The motor pod of a flooded thruster needs a streamlined inlet end that can be taken off to reach the shaft. Heights are from the thruster's outlet plane.
- Pod rim: 34.8 across at height 69; the cap must not bear on it.
- Bearing points: three cups on a 24 circle at 0°, 120° and 240°, floors at height 60, bore 8.7 there and widening 0.8° a side to the rim.
- Screws: M3 x 8 button head, 5.7 across. They pass the 2 mm cup floors and need at least 4 mm in the threads right below.
- Inside, turning: an 8 mm collar up to height 76, its set screw reaching out to radius 4.6; shaft end at 76.5.
- The upper bearing, at height 70, must lie in water when the thruster stands upright.
- Nothing may rise above height 100.
- Sea water; 10,000 a year.

PC-ABS, moulded with the dome upward. A pointed dome, 1.8 mm thick at the tip and down to 1.6 mm on the flank, rises to height 88, which clears the shaft's end and leads the water in smoothly.

Three wells carry the screws down inside the dome and go on below the rim as 8.4 mm noses that stand in the cups. The rim itself stays 0.2 mm off the pod, so the whole clamping force passes through the noses. Their floors are 1.5 mm thick: 8 - 1.5 - 2 leaves 4.5 mm of screw in the thread. The well is 6.1 mm across at the head and flares to 8.2 outside, which gives the key room.

Trapped air would leave the upper bearing dry. A 2 mm slot up the inner side of the well at 120° lets it out down to height 79, almost 9 mm above the bearing.

CAD program (build123d, mm):

```python
"""Cap."""

import functools
from math import radians, tan
from build123d import *

DRAFT, RIB_DRAFT = 0.8, 0.6
CAP_WALL = 1.8
SEAM_R = 17.4
SEAM_Z = 69
CUP_FLOOR_Z = 60
CAP_TIP_Z, CAP_TIP_R, CAP_SLOPE = 88, 1, 18
WELL_CIRCLE_R, WELLS, WELL_D, WELL_EDGE = 12, 3, 8.2, 0.3
WELL_FLARE, WELL_BORE, WELL_NECK, WELL_BOSS_D, WELL_TUBE_D, WELL_FLOOR = 4, 6.1, 6.6, 10.4, 8.4, 1.5
AIR_SLOT, AIR_SLOT_TOP_Z, AIR_SLOT_WELL = 2, 79, 120  # lets the air out of the dome into one well, so that the upper bearing lies in water
M3_CLEAR = 3.4
RIM_GAP = 0.2  # the cap stands off the pod's rim, so that the screws clamp through the cups alone
CAP_Z = SEAM_Z + RIM_GAP
CHAMFER = 0.3


def lean(length, angle=DRAFT):
    return length * tan(radians(angle))


def turned(*outline):
    """A body of revolution about z from its (radius, z) corners."""
    with BuildPart() as body:
        with BuildSketch(Plane.XZ):
            Polygon(*outline, align=None)
        revolve(axis=Axis.Z)
    return body.part


def post(d, z0, z1, draft=DRAFT):
    """A round post or core pin, d across at z0, that narrows toward z1; a negative draft widens it."""
    return turned((0, z0), (d / 2, z0), (d / 2 - lean(abs(z1 - z0), draft), z1), (0, z1))


def dome(wall):
    """The cap's pointed dome, less a wall."""
    with BuildPart() as body:
        with BuildSketch(Plane.XZ):
            with BuildLine():
                side = TangentArc((SEAM_R - wall, CAP_Z), (CAP_TIP_R / 2, CAP_TIP_Z - wall - 0.2), tangent=(-lean(1, CAP_SLOPE), 1))
                tip = TangentArc((0, CAP_TIP_Z - wall), side @ 1, tangent=(1, 0))
                Polyline(tip @ 0, (0, CAP_Z), side @ 0)
            make_face()
        revolve(axis=Axis.Z)
    return body.part


@functools.cache
def cap_room():
    with BuildPart() as room:
        add(dome(CAP_WALL))
        with PolarLocations(WELL_CIRCLE_R, WELLS):
            add(post(WELL_BOSS_D, CAP_Z, CAP_TIP_Z, -DRAFT), mode=Mode.SUBTRACT)
    return room.part


def well():
    floor = CUP_FLOOR_Z + WELL_FLOOR
    return turned((0, CUP_FLOOR_Z), (M3_CLEAR / 2, CUP_FLOOR_Z), (M3_CLEAR / 2, floor), (WELL_BORE / 2, floor),
                  (WELL_NECK / 2, SEAM_Z), (WELL_D / 2, SEAM_Z + WELL_FLARE), (WELL_D / 2 + lean(CAP_TIP_Z - SEAM_Z - WELL_FLARE), CAP_TIP_Z), (0, CAP_TIP_Z))


def air_slot():
    """A slot up the inner wall of one well."""
    with BuildPart() as slot:
        with BuildSketch(Plane.XY.offset(CUP_FLOOR_Z).rotated((0, 0, AIR_SLOT_WELL))):
            with Locations((WELL_CIRCLE_R - WELL_BORE / 2 + 0.3, 0)):
                Rectangle(3.4, AIR_SLOT, align=(Align.MAX, Align.CENTER))
        extrude(amount=AIR_SLOT_TOP_Z - CUP_FLOOR_Z, taper=RIB_DRAFT)
    return slot.part


@functools.cache
def make_cap():
    with BuildPart() as cap:
        add(dome(0))
        with PolarLocations(WELL_CIRCLE_R, WELLS):
            add(well(), mode=Mode.SUBTRACT)
        fillet([edge for edge in cap.edges(Select.NEW) if edge.geom_type == GeomType.BSPLINE], WELL_EDGE)
        add(cap_room(), mode=Mode.SUBTRACT)
        nose = post(WELL_TUBE_D, CUP_FLOOR_Z, CAP_Z, -DRAFT)
        with PolarLocations(WELL_CIRCLE_R, WELLS):
            add(nose.chamfer(CHAMFER, None, nose.edges().sort_by(Axis.Z)[:1]))
            add(well() & post(WELL_BOSS_D, CUP_FLOOR_Z, CAP_Z), mode=Mode.SUBTRACT)
        add(air_slot(), mode=Mode.SUBTRACT)
    return cap.part


result = make_cap()
```
